- Left wall of a robot's torso, which carries two geared joints. Datum: the plate's middle; y to the back, z up, in mm.
- Joint bearings, 10 mm outside: (0, ±88). Countershaft bearings, 10 mm: (0, ±58). All are flanged, fitted from inside with retaining compound. The gears need these distances held.
- Gearmotor inside: 10 mm pilot at (6.2, 28.7), M2 screws at (13.0, 33.8) and (-0.6, 23.5), 4 mm shaft. It must come out to the back with the torso closed.
- Potentiometer outside: M2 at (5.7, -93.7) and (-5.7, -82.3). Its lead passes at (10, -45) in a slit rubber grommet for a 4 mm hole, plug fitted.
- M2.5 cross rods: (-14, 61), (16, 56), (-15.5, -58), (14, -61). Board rails: (-3, ±12), heads flush.
- A gear turns 5 mm outboard of the inner face.
- Loads: 75 N lengthwise; 130 N at a countershaft bearing.
- One a year.

The plate is mostly a pattern of holes, so I cut it by laser from 2.5 mm 6061-T6, then finish the bearing seats, the motor's pilot hole, threads and screw holes on the mill. The seats are 10.02 mm, which leaves room for the compound, and their inner edges are chamfered.

The outline is 40 mm wide with round ends about the joints, 216 mm in all. It just covers the screw heads of the outermost rod.

A 4.5 mm slot runs from the motor's pilot to the back edge. The motor moves inward off its pilot, and its 4 mm shaft then leaves through the slot. The slot leaves 21 mm of plate in front, where 75 N gives less than 10 MPa with the bending included. A 2.5 mm slot opens the lead's hole in the same way, so the plug can stay on. The rails' holes are countersunk.

The part in CadQuery (millimetres):

```python
"""Left torso plate, from its middle on the inner face: x to the front (the brief's -y), y up (the brief's z), z to the outside."""

import math
import cadquery as cq

TORSO_L = 176
PLATE_T = 2.5
TORSO_W = 40
CLEAR = {2: 2.2, 2.5: 2.7, 3: 3.4}
SCREW = 2.5
SMALL_SCREW = 2
EDGE = 0.3  # lead-in chamfer
BOND = 0.02  # a bearing seat's room for retaining compound
WIRE_HOLE = 4
WIRE_SLOT = 2.5  # opens each grommet's hole to an edge, so that a lead goes in with its plug on
MODULE = 0.8
WHEEL_TEETH = 60
PINION_TEETH = 15
CENTRES = MODULE * (WHEEL_TEETH + PINION_TEETH) / 2
JOINT_BEARING = (6, 10, 3, 11.2, 0.6)  # MF106ZZ
COUNTER_BEARING = (4, 10, 4, 11.6, 0.8)  # MF104ZZ, 270 N static, which is 5.5 N m at the joint
SET_TURN = 45
MOTOR_LEAN = 12
MOTOR_SLOT, MOTOR_TURN = 4.5, 37  # a motor leaves to the back, its shaft through the slot between its two screws
MOTOR_AT = (CENTRES * math.sin(math.radians(MOTOR_LEAN)), -CENTRES - CENTRES * math.cos(math.radians(MOTOR_LEAN)))
MOTOR_PILOT = 10
MOTOR_PCD = 17
MOTOR_SCREWS = [(MOTOR_AT[0] + s * MOTOR_PCD / 2 * math.cos(math.radians(MOTOR_TURN)), MOTOR_AT[1] + s * MOTOR_PCD / 2 * math.sin(math.radians(MOTOR_TURN))) for s in (-1, 1)]
POT_PITCH = 16
POT_SCREWS = [(s * POT_PITCH / 2 * math.cos(math.radians(SET_TURN)), s * POT_PITCH / 2 * math.sin(math.radians(SET_TURN))) for s in (-1, 1)]  # the straight joint lies in the middle of the track
POT_WIRE = (10, -43)
TORSO_RODS = [(-14, 61), (16, 56), (-15.5, -58), (14, -61)]
BOARD_RAIL_Y = -3
BOARD_RAIL_Z = 12
RAIL_SINK = 5.6

RAIL_ENDS = [(BOARD_RAIL_Y, s * BOARD_RAIL_Z) for s in (1, -1)]


def torso_holes(side):
    """The holes of the left (-1) or right (1) plate, with z toward its outside: each carries one motor and the other joint's potentiometer."""
    at = lambda places, end: [(side * y, end * (TORSO_L / 2 + z)) for y, z in places]
    both = lambda places: at(places, 1) + at(places, -1)
    return {
        "joint": (JOINT_BEARING[1] + BOND, both([(0, 0)])),
        "counter": (COUNTER_BEARING[1] + BOND, both([(0, -CENTRES)])),
        "motor": (CLEAR[SMALL_SCREW], at(MOTOR_SCREWS, -side)),
        "pot": (SMALL_SCREW, at(POT_SCREWS, side)),  # M2
        "wire": (WIRE_HOLE, at([POT_WIRE], side)),
        "rod": (CLEAR[SCREW], [(side * y, z) for y, z in TORSO_RODS]),
        "rail": (CLEAR[SCREW], [(side * y, z) for y, z in RAIL_ENDS]),
    }


def motor_pilot(side):
    return side * MOTOR_AT[0], -side * (TORSO_L / 2 + MOTOR_AT[1])


def torso_blank(side):
    """The plate's blank, with the motor's pilot and the slots from it and from the lead's hole to the back edge."""
    pilot_x, pilot_y = motor_pilot(side)
    wire_x, wire_y = torso_holes(side)["wire"][1][0]
    pilot = cq.Workplane("XY").center(pilot_x, pilot_y).circle(MOTOR_PILOT / 2).extrude(PLATE_T)
    motor_slot = cq.Workplane("XY").center(pilot_x + side * TORSO_W / 2, pilot_y).rect(TORSO_W, MOTOR_SLOT).extrude(PLATE_T)
    wire_slot = cq.Workplane("XY").center(wire_x + side * TORSO_W / 2, wire_y).slot2D(TORSO_W + WIRE_SLOT, WIRE_SLOT).extrude(PLATE_T)
    return (
        cq.Workplane("XY")
        .slot2D(TORSO_L + TORSO_W, TORSO_W, 90)
        .extrude(PLATE_T)
        .cut(pilot)
        .cut(motor_slot)
        .cut(wire_slot)
        .edges("|Z")
        .filter(lambda e: abs(e.Center().x) > TORSO_W / 2 - 0.1 and abs(e.Center().y) < TORSO_L / 2 - 1)
        .fillet(1)
    )


side = -1

holes = torso_holes(side)
plate = torso_blank(side)
for name in ("joint", "counter", "motor", "pot", "wire", "rod"):
    d, places = holes[name]
    plate = plate.cut(cq.Workplane("XY").pushPoints(places).circle(d / 2).extrude(PLATE_T))

d, places = holes["rail"]
plate = plate.faces(">Z").workplane(origin=(0, 0, PLATE_T)).pushPoints(places).cskHole(d, RAIL_SINK, 90)

seats = [holes[name][0] for name in ("joint", "counter")]
plate = (
    plate.faces("<Z")
    .edges("%CIRCLE")
    .filter(lambda e: any(abs(2 * e.radius() - d) < 1e-3 for d in seats))
    .chamfer(EDGE)
)

result = plate
```
